Design the vessel that holds one thin-wall 13 x 51 mm tube, with liquid up to 1.2 g/mL, in an evacuated ultracentrifuge. It hangs from a cross bar and swings level, and all depths are from that bar along the vessel's axis. The tube's floor lies at 68.7 mm. A cap, 21.2 mm wide, screws in with an M19 x 0.75 thread from 15.4 to 18.1 mm; its 16.7 mm nose ends at 19.9 mm inside a 16.5 x 1.5 O-ring. At 50,000 rpm these depths start 27.1 mm from the rotor's axis, and the vessel must rest on a seat: a sphere of 31.2 mm radius about that point, touching from 24.5 to 31.5 degrees off its axis. The seat takes 79 kN, and the liquid presses on the floor with 114 MPa. When it hangs, a post stands 17.7 mm from its axis. We need 1,200 a year.

The liquid's pressure settles the material. Where the floor's curve begins it is still 94 MPa, and on a bore of 6.6 mm radius with 1.17 mm of wall that gives 530 MPa. That rules out 7075 aluminium, which yields at 503, so the bucket is titanium grade 5, turned from bar.

The bore is 13.2 mm with a hemispherical floor, which backs the thin tube all round. The barrel is 16 mm outside and tapers to 15.5, since metal at the far end weighs most.

The collar is 33.4 mm across, 1 mm clear of the post. Its underside is a spherical band of 31.2 mm radius from 22.5 to 31.5 degrees, a little wider than the seat, and a 6 mm fillet leads into the barrel.

Below the thread, a groove of 19.1 mm diameter and 1.8 mm height squeezes the O-ring 20% against the nose, and doubles as the thread's run-out. The land's inner edge will yield locally, by my estimate, and needs a proof spin.

CAD program (build123d, mm):

```python
"""Bucket."""

import math
from build123d import *

R_MAX = 95.8
PIVOT_R = 26.5
SEAT_GAP = 0.6  # at speed the bucket moves out this much from the bar before the collar lands on its seat
SEAT_R, SEAT_OUT, SEAT_IN = 31.2, 31.5, 22.5  # the collar is a band of a sphere about the bar, between these angles
SEAT_X = PIVOT_R + SEAT_GAP
TUBE_L = 51
BORE_D, FLOOR_Z = 13.2, SEAT_X - R_MAX
NECK_D, MOUTH_Z, NECK_Z = 21.2, -15.4, -20.7
COLLAR_D, COLLAR_TOP = 33.4, -23.6
BARREL_D, NOSE_D, NOSE_Z, TIP_D, TIP_Z = 16, 15.5, -64.8, 6.4, -69.7
THREAD_D = 19
LAND_Z = -19.9
NOSE_H = 1.8
THREAD_Z, GLAND_D = LAND_Z + NOSE_H, THREAD_D + 0.1


def tan(degrees):
    return math.tan(math.radians(degrees))


def cos(degrees):
    return math.cos(math.radians(degrees))


def on_seat(d, angle):
    """The point at diameter d on the seat's tangent at that angle: radius, and height below the bar."""
    return d / 2, d / 2 * tan(angle) - SEAT_R / cos(angle)


def band(inner):
    """The rounded corner that gives the seat's sphere from SEAT_OUT in to that angle."""
    d = 2 * SEAT_R * (1 / cos(SEAT_OUT) - 1 / cos(inner)) / (tan(SEAT_OUT) - tan(inner))
    return *on_seat(d, SEAT_OUT), SEAT_R


BUCKET_NECK = [(NECK_D / 2, MOUTH_Z, 0.3), (NECK_D / 2, NECK_Z, 0.8), (COLLAR_D / 2, COLLAR_TOP, 0.5)]
BUCKET_BARREL = [(*on_seat(COLLAR_D, SEAT_OUT), 0.5), band(SEAT_IN), (*on_seat(BARREL_D, SEAT_IN), 6),
                 (NOSE_D / 2, NOSE_Z, 6), (TIP_D / 2, TIP_Z, 2), (0, TIP_Z)]
BUCKET_MOUTH = [(THREAD_D / 2 + 0.1, MOUTH_Z), (THREAD_D / 2, MOUTH_Z - 0.1), (THREAD_D / 2, THREAD_Z), (GLAND_D / 2, THREAD_Z), (GLAND_D / 2, LAND_Z, 0.5)]
LEAD_IN = [(BORE_D / 2 + 0.2, LAND_Z), (BORE_D / 2, LAND_Z - 0.5)]


def outline(corners):
    with BuildSketch() as sketch:
        with BuildLine():
            Polyline(*[c[:2] for c in corners], close=True)
        make_face()
        for x, y, radius in (c for c in corners if len(c) == 3):
            fillet(sketch.vertices().sort_by_distance((x, y))[0], radius)
    return sketch.sketch


with BuildPart() as bucket:
    with BuildSketch(Plane.XZ):
        add(outline(BUCKET_NECK + BUCKET_BARREL + (BUCKET_MOUTH + LEAD_IN + [(0, LEAD_IN[1][1])])[::-1]))
        with Locations((0, FLOOR_Z + TUBE_L)):
            SlotOverall(2 * TUBE_L, BORE_D, rotation=90, mode=Mode.SUBTRACT)
    revolve(axis=Axis.Z)

result = bucket.part
```
